Two crossed arms of a kitchen hand tool must spring open after each squeeze. The spring sits hidden round their pivot, half in each arm.

Datum: pivot axis and the plane between the arms, tool locked, seen from the front, angles anticlockwise. The pocket floors are 9.6 mm apart. The pockets are 12.5 mm across at the floor, and the hubs inside them reach 9.0 mm, 3.9 mm from the middle plane. The slot in the lower pocket is tangent at 0° and runs toward 90°; the upper one is tangent at 54° and runs toward −36°. Each offers a wall 6.05 mm from the axis, 3.9 mm from the middle plane, and ends 5.5 mm past the tangent point.

From locked, the lower arm turns 42° clockwise to open and 3.35° anticlockwise to shut. Give at least 40 N mm open and at most 300 N mm shut, for 50,000 strokes in juice and wash water. We need 100,000 a year.

The room is a ring between 9.0 and 12.5 mm, which suits a torsion coil. I use stainless 301 spring wire, 1.4 mm thick, at 10.7 mm mean diameter: 9.3 mm inside and 12.1 mm outside when locked. It grows to 12.4 mm when open and still fits.

The coil is left-handed, so shutting the tool winds it tighter. Its 4.85 turns bring the legs to the two slots and make it 9.2 mm high. The rate is 193,000 x 1.4⁴ / (64 x 10.7 x 4.94) = 219 N mm per radian, or about 3.8 a degree, counting the legs' flex.

With 15° of preload left when open, it gives 57 N mm there and 230 shut. The peak stress is about 950 MPa, so life needs a test. The straight legs are 4.5 mm long, inside their slots. It is coiled on a wire former and stress-relieved; the shape given is the wound, locked one.

CAD program (FreeCAD, mm):

```python
"""Spring."""

import math

import FreeCAD as App
import Part
from FreeCAD import Vector

SPRING_WIRE, SPRING_D, SPRING_PITCH, SPRING_TURNS, SPRING_LEG = 1.4, 10.7, 1.6, 4.85, 4.5
SPRING_H = SPRING_TURNS * SPRING_PITCH


def spring_path():
    """A left-hand coil, so that squeezing winds it tighter, with a tangent leg at each end."""
    helix = Part.makeHelix(SPRING_PITCH, SPRING_H, SPRING_D / 2, 0, True)
    coil = helix.translated(Vector(0, 0, -SPRING_H / 2)).Edges[0]
    start, end = coil.valueAt(coil.FirstParameter), coil.valueAt(coil.LastParameter)
    angle = math.radians(-90 - 360 * SPRING_TURNS)
    leg_start = Part.makeLine(start + Vector(0, SPRING_LEG, 0), start)
    leg_end = Part.makeLine(end, end + Vector(math.cos(angle), math.sin(angle), 0) * SPRING_LEG)
    return Part.Wire([leg_start, coil, leg_end])


path = spring_path()
profile = Part.Wire(
    Part.makeCircle(
        SPRING_WIRE / 2, Vector(SPRING_D / 2, SPRING_LEG, -SPRING_H / 2), Vector(0, -1, 0)
    )
)
result = path.makePipeShell([profile], True, True)
Part.show(result)
```
